The cores in a 230 V lamp base need a second insulation from the iron round them, because the lamp has no earth. Origin under the middle of the base, on the desk; x forward, z up.

The iron ceiling is at z 31.2 and an insulating cover closes the base at z 5.5. Between them you may use x -9 to 71 and y -32 to 32.

A switch body, 18 in x by 33 in y, comes down through the ceiling at (56, 0) to z 24. A terminal strip, 15 mm in y by 16.5 in x, hangs at (15, -8) on its own nylon M2.5 screw, which goes up into the iron; it must not turn while it is wired. Two sheathed cords, 5.8 x 3.6 mm, come from the rear at about y 13, z 13, and must be laid in from below.

It stays indoors and dry. We need 20,000 a year.

What is asked is an insulating lid over the wiring that also lets switch and cords in. I mould it in flame-retardant PC-ABS, with 1.5 mm walls throughout.

It is a box open downward, 76 x 52 mm at its closed side, which lies on the iron ceiling. The walls flare by 3 degrees toward the mouth, so the moulding leaves its core. They are 24.5 mm high and end 1.2 mm above the cover, so the cover can't press on them.

The closed side has a 19.5 x 34.5 mm window for the switch body and a 3.8 mm hole for the strip's screw. That screw clamps the box as well, so the box needs no fixing of its own. Two ribs, 3 mm high and 15.6 mm apart, hold the strip by its 15 mm side and stop it turning.

In the rear wall a slot, 14 mm wide and 16 mm deep, opens at the mouth, so both cords can be laid in before the base is closed.

The part in OpenSCAD (millimetres):

```openscad
// Wiring box, open toward -z.
//
// The origin is the middle of its closed side, where it lies on the iron: (31, 0, 31.2) from the brief's origin.

$fn = 96;
eps = 0.01;

SWITCH_X = 56;
SWITCH_BODY = [18, 33, 18];

// terminal strip, and the two ribs that keep it from turning
STRIP_AT = [15, -8];
STRIP_SIZE = [15, 16.5, 6.4];
STRIP_RIB = [10, 1, 3];

// wiring box; cord slot: y, wide, deep
BOX_X = 31;
BOX_SIZE = [76, 52];
BOX_H = 24.5;
BOX_T = 1.5;
BOX_DRAFT = 3;
BOX_SLOT = [13, 14, 16];

CORNER_R = 6;
EDGE_R = 2.3;
ARC_STEPS = 24;

// drafted block with a rounded closed side; extra lengthens it past the open side
module box_form(inset, extra = 0) {
    corner = CORNER_R - inset;
    edge = EDGE_R - inset;
    height = BOX_H - inset + extra;
    edge_x = corner + edge * tan(BOX_DRAFT) - edge / cos(BOX_DRAFT);

    profile = concat(
        [[0, -height], [0, 0]],
        [for (i = [0 : ARC_STEPS])
            let (a = 90 - (90 - BOX_DRAFT) * i / ARC_STEPS)
            [edge_x + edge * cos(a), edge * (sin(a) - 1)]],
        [[corner + height * tan(BOX_DRAFT), -height]]
    );

    translate([0, 0, -inset])
        hull()
            for (x = [-1, 1], y = [-1, 1])
                translate([x * (BOX_SIZE[0] / 2 - CORNER_R), y * (BOX_SIZE[1] / 2 - CORNER_R), 0])
                    rotate_extrude()
                        polygon(profile);
}

module ribs() {
    pitch = STRIP_SIZE[0] + STRIP_RIB[1] + 0.6;
    for (side = [-1, 1])
        translate([
            STRIP_AT[0] - BOX_X - STRIP_RIB[0] / 2,
            STRIP_AT[1] + side * pitch / 2 - STRIP_RIB[1] / 2,
            -BOX_T - STRIP_RIB[2]
        ])
            cube([STRIP_RIB[0], STRIP_RIB[1], STRIP_RIB[2] + eps]);
}

module switch_opening() {
    translate([SWITCH_X - BOX_X, 0, -BOX_T - eps])
        linear_extrude(BOX_T + 2 * eps)
            offset(r = 1)
                offset(delta = -1)
                    square([SWITCH_BODY[0] + 1.5, SWITCH_BODY[1] + 1.5], center = true);
}

module strip_hole() {
    translate([STRIP_AT[0] - BOX_X, STRIP_AT[1], -BOX_T - eps])
        cylinder(r = 1.9, h = BOX_T + 2 * eps);
}

module slot() {
    below = 3;  // keeps the rounded lower corners clear of the box
    bottom = BOX_SLOT[1] / 2 + below * tan(BOX_DRAFT);
    top = BOX_SLOT[1] / 2 - BOX_SLOT[2] * tan(BOX_DRAFT);

    translate([-BOX_SIZE[0], BOX_SLOT[0], -BOX_H])
        rotate([90, 0, 90])
            linear_extrude(BOX_SIZE[0])
                offset(r = 2)
                    offset(delta = -2)
                        polygon([
                            [-bottom, -below],
                            [bottom, -below],
                            [top, BOX_SLOT[2]],
                            [-top, BOX_SLOT[2]]
                        ]);
}

difference() {
    union() {
        difference() {
            box_form(0);
            box_form(BOX_T, eps);
        }
        ribs();
    }
    switch_opening();
    strip_hole();
    slot();
}
```
